- The radio of a small drone works at up to 5.8 GHz, beside processor and motor electronics. This piece screens it.
- It stands on the main board, on a solder track whose outer edge is 16 x 22 mm. Datum: the track's centre on the board's face.
- Two screw heads, 3.2 mm across, lie at (11, ±11) mm; the 16 mm side runs along x.
- It carries no load but its own weight in crashes.
- It goes through reflow with the board and isn't opened again.
- Needed: 300,000 a year.

Nobody reopens the radio, so a one-piece can is enough; a frame with a loose lid would add a part. Copper conducts well and solders readily along the whole track. At 300,000 a year it is stamped from 0.2 mm strip.

The lid is 16 x 22 mm and four walls fold from it to a height of 2.6 mm, with an inside bend radius equal to the sheet. The outline follows the track and stays 1.4 mm from the screw heads.

Each wall stops 0.8 mm short of the corner, so the bends don't tear into each other and the blank needs no drawing. That leaves a narrow slit at each corner, no longer than the wall is high. At 5.8 GHz the wavelength is 52 mm, so a 2.6 mm slit is a twentieth of it and leaks little.

The part in FreeCAD (millimetres):

```python
"""Radio shield."""

import FreeCAD as App
import Part
from FreeCAD import Vector
import math

SIDE = App.Placement(Vector(0, 0, 0), App.Rotation(Vector(1, 0, 0), 90))
FRONT = App.Placement(Vector(0, 0, 0), App.Rotation(Vector(1, 1, 1), 120))
RADIO_SHIELD = (16, 22)
SHIELD_H = 2.6
SHIELD_T = 0.2


def rounded_outline(corners):
    """A face through square corners (x, y, radius)."""
    points = [Vector(x, y, 0) for x, y, r in corners]
    bends = []
    for i, (x, y, r) in enumerate(corners):
        p = points[i]
        back = (points[i - 1] - p).normalize()
        ahead = (points[(i + 1) % len(points)] - p).normalize()
        middle = p + (back + ahead) * (r * (1 - math.sqrt(0.5)))
        bends.append((p + back * r, middle, p + ahead * r))
    edges = []
    for i, (start, middle, end) in enumerate(bends):
        if corners[i][2] > 0:
            edges.append(Part.Arc(start, middle, end).toShape())
        following = bends[(i + 1) % len(bends)][0]
        edges.append(Part.LineSegment(end, following).toShape())
    return Part.Face(Part.Wire(edges))


def shield_can(long, wide):
    """A can with its lid on z = 0 and four walls bent up."""
    t = SHIELD_T
    channels = []
    for plane, across, along in ((SIDE, long, wide), (FRONT, wide, long)):
        a = across / 2
        channel = rounded_outline([(-a, SHIELD_H, 0), (-a, 0, 2 * t), (a, 0, 2 * t), (a, SHIELD_H, 0),
                                   (a - t, SHIELD_H, 0), (a - t, t, t), (t - a, t, t), (t - a, SHIELD_H, 0)])
        half = along / 2 - 4 * t
        channel.translate(Vector(0, 0, -half))
        solid = channel.extrude(Vector(0, 0, 2 * half))
        channels.append(solid.transformed(plane.toMatrix()))
    return channels[0].fuse(channels[1]).removeSplitter()


result = shield_can(*RADIO_SHIELD)
Part.show(result)
```
